- Second reduction wheel of a servo, turning round a fixed post. Datum: underside of its teeth.
- Post: 6.4 mm across, top at 2.9 mm. A pin stands on its axis.
- Driver: 13 teeth, module 0.3, 20°, shift +0.5, at 8.55 mm centres, meshing from −0.4 to 1.25 mm. Ratio 44:13.
- On the driver's axis, a 6.3 mm pinion starts at 1.3 mm and a wide wheel at 4.9 mm.
- It carries the next pinion on its own axis, underside at 2.95 mm: 12 teeth, module 0.3, shift +0.5, root 3.15 mm, turned to 3.9 mm over 1.7 mm.
- 0.19 N·m at stall, 1,610 rpm free, greased.
- Make 3,000 a year.

The teeth must run low, but the next pinion sits above the post. That gives the wheel the shape of a hat.

The brim has 44 teeth, 13.5 mm across and 1 mm thick, so it passes 0.3 mm under the neighbouring pinion. The crown is 8.4 mm outside and 6.8 mm inside, with 0.2 mm of air round the post and a 0.8 mm wall. It is 4.65 mm high, 0.25 mm below the wide wheel.

Its 1.7 mm top has a hole broached to the form of the pinion's short teeth, 0.012 mm tight, which carries the torque.

The brim's teeth take 0.19 N·m / 6.6 mm = 29 N. The hat is turned from 16MnCr5 bar, broached, hobbed and hardened. The crown is smaller than the 12.15 mm root circle, so the hob runs out freely.

The model, in CadQuery:

```python
"""Second wheel. Shaped like a hat, to stand over the post."""

import math
import cadquery as cq

LEAD_IN = 0.3
STAGE_2 = (0.3, 13, 44, 0.5)
STAGE_3 = (0.3, 12, 45, 0.5)
BACKLASH = 0.008
PRESSURE_ANGLE = 20


def pinion_of(stage):
    return stage[0], stage[1], stage[3]


def wheel_of(stage):
    return stage[0], stage[2], -stage[3]


def tip_d(module, teeth, shift):
    return module * (teeth + 2 + 2 * shift)


def stub_d(module, teeth, shift):
    """A pinion's teeth are turned down to this where they are pressed into its wheel."""
    return module * (teeth + 2 * shift)


WHEEL_2_T = 1
WHEEL_2_PILOT = 3.3
HAT_D, HAT_BORE, HAT_H, HAT_T = 8.4, 6.8, 4.65, 1.7
STUB_PRESS = 0.012  # it closes the bore of the pinion by 0.005; the teeth carry the torque


def toothed(module, teeth, shift, thinning=BACKLASH, outer=None, root=None):
    """Involute teeth, the first on +x; outer and root are diameters that cut them short."""
    alpha = math.radians(PRESSURE_ANGLE)
    base = module * teeth / 2 * math.cos(alpha)
    high = (outer or tip_d(module, teeth, shift)) / 2
    low = (root or module * (teeth - 2.5 + 2 * shift)) / 2
    start = max(low, base)
    middle = (start + high) / 2
    thickness = module * (math.pi / 2 + 2 * shift * math.tan(alpha)) - thinning

    def point(radius, side, tooth=0):
        roll = math.acos(base / max(radius, base))
        half = thickness / (module * teeth) + math.tan(alpha) - alpha - math.tan(roll) + roll
        turn = 2 * math.pi * tooth / teeth + side * half
        return radius * math.cos(turn), radius * math.sin(turn)

    gear = cq.Workplane("XY").moveTo(*point(low, -1))
    for tooth in range(teeth):
        if start > low:
            gear = gear.lineTo(*point(start, -1, tooth))
        gear = (
            gear.threePointArc(point(middle, -1, tooth), point(high, -1, tooth))
            .threePointArc(point(high, 0, tooth), point(high, 1, tooth))
            .threePointArc(point(middle, 1, tooth), point(start, 1, tooth))
        )
        if start > low:
            gear = gear.lineTo(*point(low, 1, tooth))
        gear = gear.threePointArc(point(low, 0, tooth + 0.5), point(low, -1, tooth + 1))
    return gear.close()


def socket_outline(stage, pilot):
    """The broached hole of a wheel; the stub teeth of that stage's pinion are pressed into it and centre it on their tips."""
    pinion = pinion_of(stage)
    return toothed(*pinion, thinning=BACKLASH + STUB_PRESS, outer=stub_d(*pinion) - STUB_PRESS, root=pilot)


wheel = (
    cq.Workplane("XY")
    .circle(HAT_D / 2)
    .extrude(HAT_H)
    .faces(">Z")
    .edges()
    .chamfer(LEAD_IN)
    .union(toothed(*wheel_of(STAGE_2)).extrude(WHEEL_2_T))
    .cut(cq.Workplane("XY").circle(HAT_BORE / 2).extrude(HAT_H - HAT_T))
    .cut(socket_outline(STAGE_3, WHEEL_2_PILOT).extrude(HAT_H))
)

result = wheel
```
